- Guides a battery pack as it slides into a drone, and holds it sideways. One stands on each side of each pack.
- Datum: the pack's centre line and its inner end, on the tray's top.
- Pack: 130 wide, 191 long, 78 high, 4.25 kg, in a soft wrapper that mustn't be cut or rubbed through.
- Tray: 3 mm thick, ends 187 from the datum. M3 screw holes at 74.5 from the centre line, 23 and 179 along.
- Nuts on the tray begin 86 from the centre line.
- Load: 42 N sideways if the aircraft lies on its side.
- Hundreds of pack changes a year; 400 rails a year.

A metal edge would wear the pack's wrapper, so I use plastic: stock PVC angle of 15 x 15 x 1.5 mm, sawn to 172 mm, drilled twice and rounded along three edges with a router. It needs no mould.

The upright leg stands 1 mm from the pack, enough to slide and too little to rattle far. The flat leg points away from the pack and ends 81 mm from the centre line, short of the nuts. Its 3.4 mm holes lie 8.5 mm from the upright face, which leaves room for the screw heads.

If the pack leans on the upright's top edge, 42 N x 15 mm bends a strip 172 x 1.5 mm to about 10 MPa, a fraction of what PVC bears. The rail ends flush with the tray, where the pack enters. Left square from the saw, that end would hold a sharp corner 1 mm from the wrapper and could cut it as the pack slides in. So the upright's edges towards the pack are rounded to 1 mm, along the top and at both ends, since the same rail serves either side.

The part in FreeCAD (millimetres):

```python
"""Battery rail.

x = 0 is the upright's face towards the pack, 66 from the pack's centre line; y = 0 is the rail's middle,
101 from the pack's inner end; z = 0 is the tray's top. The rail on the pack's other side is turned by half a turn.
"""

import FreeCAD as App
import Part
from FreeCAD import Vector

CLEAR = {2: 2.4, 3: 3.4, 4: 4.5}  # clearance holes
RAIL = 15
RAIL_L = 172
RAIL_HOLES = [(8.5, -78), (8.5, 78)]
STOP_WALL = 1.5
RAIL_ROUND = 1  # on the upright's edges towards the pack, which would cut its wrapper if sharp

profile = [(0, 0), (RAIL, 0), (RAIL, STOP_WALL), (STOP_WALL, STOP_WALL), (STOP_WALL, RAIL), (0, RAIL), (0, 0)]
wire = Part.makePolygon([Vector(x, -RAIL_L / 2, z) for x, z in profile])
rail = Part.Face(wire).extrude(Vector(0, RAIL_L, 0))

edges = [e for e in rail.Edges if abs(e.CenterOfMass.x) < 0.01 and e.CenterOfMass.z > 0.01]
rail = rail.makeFillet(RAIL_ROUND, edges)  # all but the edge on the tray

for x, y in RAIL_HOLES:
    rail = rail.cut(Part.makeCylinder(CLEAR[3] / 2, STOP_WALL, Vector(x, y, 0)))

result = rail
Part.show(result)
```
